Please design the nut that fixes a small gripper to a robot bracket. Two are used on each tool, one above and one below the plate, so 6,000 a year.

The nut runs on a nickel-plated brass bushing with an M16 × 1.5 thread. The bushing is 21 mm long, with a 1 mm chamfer at each end and a flat along one side. The bracket is 3 to 10 mm thick with a 16.5 mm hole, and both nuts must be in full thread on the thickest plate. Before mounting, the pair is locked together on the bushing.

In service the tool pushes up with as much as 300 N, and a sideways knock brings 6 N m at the plate. Fitters use ordinary spanners and shouldn't have to think which way up the nut goes.

On the thickest plate, 21 - 10 - 2 = 9 mm of thread is left for two nuts. Each is therefore 4.5 mm thick, which is three turns of the 1.5 mm pitch.

The nut is 22 mm across flats. Its flat face, 21.5 mm in diameter, bears on about 149 mm² around the 16.5 mm hole, so 300 N presses on the bracket with 2 MPa, and the 6 N m knock adds about 9 MPa at the rim.

Brass C360 hexagon bar brings the spanner flats with it. The shop saws, faces, chamfers and taps it, then barrel plates it with nickel to match the bushing. Both faces have the same 30° corner chamfer and a 0.3 mm lead-in at the thread, so the nut fits either way up.

The model, in build123d:

```python
"""Locknut."""

import math
from build123d import *

EDGE = 0.3  # broken edges and small lead-ins
MOUNT_D = 16
NUT_AF, NUT_T = 22, 4.5  # thin nuts of three turns; in use a bracket up to 10 thick lies between them
NUT_FACE_D, NUT_CHAMFER_ANGLE = 21.5, 30


def corner(section, r, z):
    """The corner of a half section that lies nearest to radius r and height z."""
    return section.vertices().sort_by_distance((r, z, 0))[0]


reach = NUT_AF / 2 / math.cos(math.radians(30)) + EDGE
drop = (reach - NUT_FACE_D / 2) * math.tan(math.radians(NUT_CHAMFER_ANGLE))
with BuildPart() as nut:
    with BuildSketch():
        RegularPolygon(NUT_AF / 2, 6, major_radius=False)
    extrude(amount=NUT_T)
    with BuildSketch(Plane.XZ) as section:
        Polygon((MOUNT_D / 2, 0), (NUT_FACE_D / 2, 0), (reach, drop), (reach, NUT_T - drop), (NUT_FACE_D / 2, NUT_T),
                (MOUNT_D / 2, NUT_T), align=None)
        chamfer([corner(section, MOUNT_D / 2, z) for z in (0, NUT_T)], EDGE)
    revolve(axis=Axis.Z, mode=Mode.INTERSECT)

result = nut.part
```
